We need the lower deck of a small ducted quadcopter, which joins four rotor seats to the electronics. Datum: centre of the board stack, X toward the tail, mm.

- Rotor axes: (-26.9, ±41.8) and (34.4, ±34.7). Each seat takes four M2 screws on a 9 mm circle, set 45° off a line at ±99° (front) or ±51° (rear) from X. A 4.9 mm pilot, 1 mm high, enters on the axis from each face.
- Posts, 4 mm across with M2 screws: (-44.6, ±10.7) and (38.5, 0).
- Boards: M2 on 20 and 16 mm squares about the datum.
- Three wires run from each motor to the boards.

A landing pushes 13 N on any one rotor axis; flight pulls 1 N. The camera sits just behind the front posts, looks out between them and must be free to tilt. Keep it light. The shop has no carbon sheet. 2,000 a year.

The interfaces are all flat hole patterns, so this is one sheet, drilled and routed, with four arms between the pads and the middle.

I use 2.5 mm phenolic laminate. The two 1 mm pilots then stay 0.5 mm apart; in 2 mm sheet they would meet. The arms taper from about 6.5 mm at the root to 5.3 mm. The worst section is 26 mm from a rear axis: 13 × 26 / (6.5 × 2.5² / 6) ≈ 50 MPa, against about 120 MPa. Phenolic is soft, though, and a frame that is to fly needs this outline in carbon.

Each pad has four lobes of 3.2 mm radius, which leave 2.1 mm outside the 2.2 mm screw holes. The board holes are only 2.1 mm, as each pair has 0.7 mm between them. The nose is forked for the camera, and two windows save mass. Radii of 2 to 6 mm ease the arms into pads and body.

The part in CadQuery (millimetres):

```python
"""Arm plate."""

from math import cos, radians, sin, sqrt
import cadquery as cq

PLATE_HOLE_D, STACK_HOLE_D = 2.2, 2.1  # the stack's holes are tighter, as they lie close in pairs
FRONT_ROTOR, FRONT_SEAT_ANGLE = (-26.9, 41.8), 99
REAR_ROTOR, REAR_SEAT_ANGLE = (34.4, 34.7), 51
FRONT_POST, REAR_POST = (-44.6, 10.7), (38.5, 0)
STACK_PITCHES = (20, 16)  # the 20 x 20 and 16 x 16 M2 patterns of flight controllers
MOTOR_PCD, SHAFT_HOLE_D = 9, 5  # the 4 x M2 base of 1104 to 1106 motors
SEATS = [(x, side * y, side * angle) for (x, y), angle in ((FRONT_ROTOR, FRONT_SEAT_ANGLE), (REAR_ROTOR, REAR_SEAT_ANGLE)) for side in (1, -1)]
POSTS = [(FRONT_POST[0], side * FRONT_POST[1]) for side in (1, -1)] + [REAR_POST]
NOSE_FORK = [(-37, 0, 2), (-38.6, 5.2, 1), (-47.7, 8.2, 1), (-47.7, 12.3, 1), (-42, 15.3, 1.5)]
ARM_PLATE_T = 2.5
FRONT_ARM = [(-33.5, 12, 20), (-24, 11.4, 4), (-28.9, 38, 0), (-23.7, 39, 0), (-17.8, 14.4, 5)]
WAIST = [(-8.6, 14.2, 5), (-5, 10.8, 4), (5.2, 10.8, 5), (8.3, 13.7, 5)]
REAR_ARM = [(14.6, 14.4, 6), (29.3, 32.4, 0), (33.4, 29, 0), (15, 3.9, 3.8)]
TONGUE = [(35.5, 3.1, 8), (39.4, 3.5, 1.5), (41.6, 1.3, 1.5)]
PAD_LOBE_R, PAD_WAIST_R, PAD_NECK_R = 3.2, 2.5, 2
SLOT_MID_R, SLOT_END_R, SLOT_END_X, SLOT_BLEND_R = 4.7, 3.1, 10.9, 8
KEYHOLE_X, KEYHOLE_R = -26.6, 4.7
KEYHOLE_WINGS = [(-33, 0, 2), (-34.8, 5.4, 1), (-30.3, 4.9, 1), (-29, 2, 0)]


def both_sides(half):
    """The corners of an outline that is symmetric about X."""
    return half + [(x, -y, r) for x, y, r in reversed(half) if y]


def outline(corners):
    """A polygon whose corners are rounded, each with its own radius."""
    sketch = cq.Sketch().polygon([(x, y) for x, y, _ in corners + corners[:1]])
    for x, y, radius in corners:
        if radius:
            sketch = sketch.reset().vertices(cq.selectors.NearestToPointSelector((x, y, 0))).fillet(radius)
    return sketch.reset()


def lobed(circles, waist_r):
    """An outline that runs anticlockwise round circles (x, y, radius), with a hollow arc from each to the next."""
    waists = []
    for (xa, ya, ra), (xb, yb, rb) in zip(circles, circles[1:] + circles[:1]):
        a, b = cq.Vector(xa, ya), cq.Vector(xb, yb)
        span, way = (b - a).Length, (b - a).normalized()
        out = cq.Vector(way.y, -way.x)
        along = ((ra + waist_r) ** 2 - (rb + waist_r) ** 2 + span**2) / (2 * span)
        centre = a + way * along + out * sqrt((ra + waist_r) ** 2 - along**2)
        start, end = a + (centre - a).normalized() * ra, b + (centre - b).normalized() * rb
        waists.append([(p.x, p.y) for p in (start, centre - out * waist_r, end)])
    wire = cq.Workplane("XY").moveTo(*waists[0][0])
    for (_, middle, end), (following, _, _) in zip(waists, waists[1:] + waists[:1]):
        wire = wire.threePointArc(middle, end).tangentArcPoint(following, relative=False)
    return wire.close()


def motor_holes():
    return [(MOTOR_PCD / 2 * cos(radians(a)), MOTOR_PCD / 2 * sin(radians(a))) for a in (45, 135, 225, 315)]


def clover(lobe_r, waist_r):
    """Four lobes round the motor's screws."""
    return lobed([(x, y, lobe_r) for x, y in motor_holes()], waist_r)


def seat(x, y, angle):
    return cq.Location((x, y, 0), (0, 0, 1), angle)


def on_seat(place, x, y):
    """The position of a seat's own point (x, y) on the plate."""
    return (place * cq.Location((x, y, 0))).toTuple()[0]


body = outline(both_sides(NOSE_FORK + FRONT_ARM + WAIST + REAR_ARM + TONGUE))
pad = clover(PAD_LOBE_R, PAD_WAIST_R).extrude(ARM_PLATE_T)
slot = lobed([(-SLOT_END_X, 0, SLOT_END_R), (0, 0, SLOT_MID_R), (SLOT_END_X, 0, SLOT_END_R), (0, 0, SLOT_MID_R)], SLOT_BLEND_R)
wings = outline(both_sides(KEYHOLE_WINGS))
seats = [seat(*place) for place in SEATS]

plate = cq.Workplane("XY").placeSketch(body).extrude(ARM_PLATE_T)
for place in seats:
    plate = plate.union(cq.Workplane(obj=pad.val().moved(place)))

# the two corners where each arm meets its pad
necks = [on_seat(place, -MOTOR_PCD / 2 - PAD_NECK_R, side * PAD_LOBE_R) for place in seats for side in (1, -1)]
uprights = plate.edges("|Z")
plate = plate.newObject([uprights.edges(cq.selectors.NearestToPointSelector(neck)).val() for neck in necks]).fillet(PAD_NECK_R)

# windows
plate = (
    plate.cut(slot.extrude(ARM_PLATE_T))
    .cut(cq.Workplane("XY").placeSketch(wings).extrude(ARM_PLATE_T))
    .cut(cq.Workplane("XY").moveTo(KEYHOLE_X, 0).circle(KEYHOLE_R).extrude(ARM_PLATE_T))
)

# motor, stack and standoff holes
plate = (
    plate.faces(">Z")
    .workplane(origin=(0, 0, 0))
    .pushPoints([(x, y) for x, y, _ in SEATS])
    .hole(SHAFT_HOLE_D)
    .pushPoints([on_seat(place, x, y)[:2] for place in seats for x, y in motor_holes()])
    .hole(PLATE_HOLE_D)
    .pushPoints(POSTS)
    .hole(PLATE_HOLE_D)
)
for pitch in STACK_PITCHES:
    plate = plate.rarray(pitch, pitch, 2, 2).hole(STACK_HOLE_D)

result = plate
```
